Two of these join the rear cup and the front cap of a caulking gun's cartridge holder, so we need 200,000 a year. Together they carry 1,500 N of pull along the holder's axis.

Datum: the holder's axis and the cup's rear face. The seats are steel, 28 mm in radius: on the cup from 6 to 21 mm, on the cap from 230.5 to 239.5 mm. The two straps lie 76.5° to each side of the middle of the closed side. Between them, on the open side, a cartridge 50 mm in diameter must drop in freely. Nothing may reach further than 34 mm from the axis. The straps are welded to 1.5 mm sheet at the cup and 2.5 mm at the cap, and the holder is painted afterwards.

Each strap is S355 sheet, 1.5 mm thick, 22 mm wide and 235 mm long, curved to the seats' 28 mm radius. The pair sees 23 MPa in tension. They sit 6.6 mm to one side of the thrust line, which adds about 42 MPa of bending. At this width their lower edges stand 55 mm apart, so the 50 mm cartridge passes.

A long thin strap dents and flexes easily, so a rib 1.5 mm high is pressed outward along the middle 174 mm. It reaches 31 mm from the axis. It stops 30 mm short of each end, which leaves the laps smooth for the welding electrodes.

One press stroke forms the curve, the rib and two weld projections at each end, 5 mm from the edge and 15° to each side of the middle. They melt in the welder, so that the strap lies flush and only shallow dimples show outside.

The part in CadQuery (millimetres):

```python
"""Strap. As welded: the projections have melted into the cup and the cap, and the strap lies flush.

x runs along the holder's axis from the strap's middle, and z outward from the axis; the cup's rear face lies at x = -123.5.
"""

import cadquery as cq

SHEET_T = 1.5
CAP_D = 56
STRAP_L = 235
STRAP_W = 22
STRAP_CORNER = 2
STRAP_R = CAP_D / 2
RIB_L, RIB_R, RIB_H, RIB_ROOT = 174, 3.5, 1.5, 2
DIMPLE_IN, DIMPLE_ANGLE, DIMPLE_R, DIMPLE_DEPTH = 5, 15, 2, 0.6


def strap_form(lift, length):
    """All that lies under the strap's inner face (lift 0) or outer face (lift SHEET_T): a round bar with the rib on top."""
    r, end = RIB_R + lift, RIB_L / 2 + lift
    corner = r - 0.5
    rib = (
        cq.Workplane("XZ")
        .moveTo(-end, 0)
        .lineTo(-end, corner - r)
        .tangentArcPoint((corner, -corner))
        .lineTo(end - corner, -r)
        .tangentArcPoint((corner, corner))
        .lineTo(end, 0)
        .close()
        .revolve(360, (0, 0, 0), (1, 0, 0))
        .translate((0, 0, STRAP_R + RIB_H - RIB_R))
    )
    bar = cq.Workplane("YZ", origin=(-length / 2, 0, 0)).circle(STRAP_R + lift).extrude(length)
    # the rib's root: its two long sides and the curves round its ends
    return (
        bar.union(rib)
        .edges()
        .filter(lambda e: e.Center().z > STRAP_R / 2 and e.BoundingBox().xlen > 1)
        .fillet(RIB_ROOT + SHEET_T - lift)
    )


def dimples(radius, depth):
    """A ball at each of the four welds, which reaches so deep under the strap's outer face."""
    x, z = STRAP_L / 2 - DIMPLE_IN, STRAP_R + SHEET_T + radius - depth
    balls = cq.Workplane("XY").pushPoints([(x, 0, z), (-x, 0, z)]).sphere(radius, direct=(1, 0, 0))
    return balls.rotate((0, 0, 0), (1, 0, 0), DIMPLE_ANGLE).union(
        balls.rotate((0, 0, 0), (1, 0, 0), -DIMPLE_ANGLE)
    )


strap = (
    cq.Workplane("XY")
    .box(STRAP_L, STRAP_W, CAP_D, centered=(True, True, False))
    .edges("|Z")
    .fillet(STRAP_CORNER)
    .intersect(strap_form(SHEET_T, STRAP_L + 2))
    .cut(strap_form(0, STRAP_L + 2))
    .cut(dimples(DIMPLE_R, DIMPLE_DEPTH))
)

result = strap
```
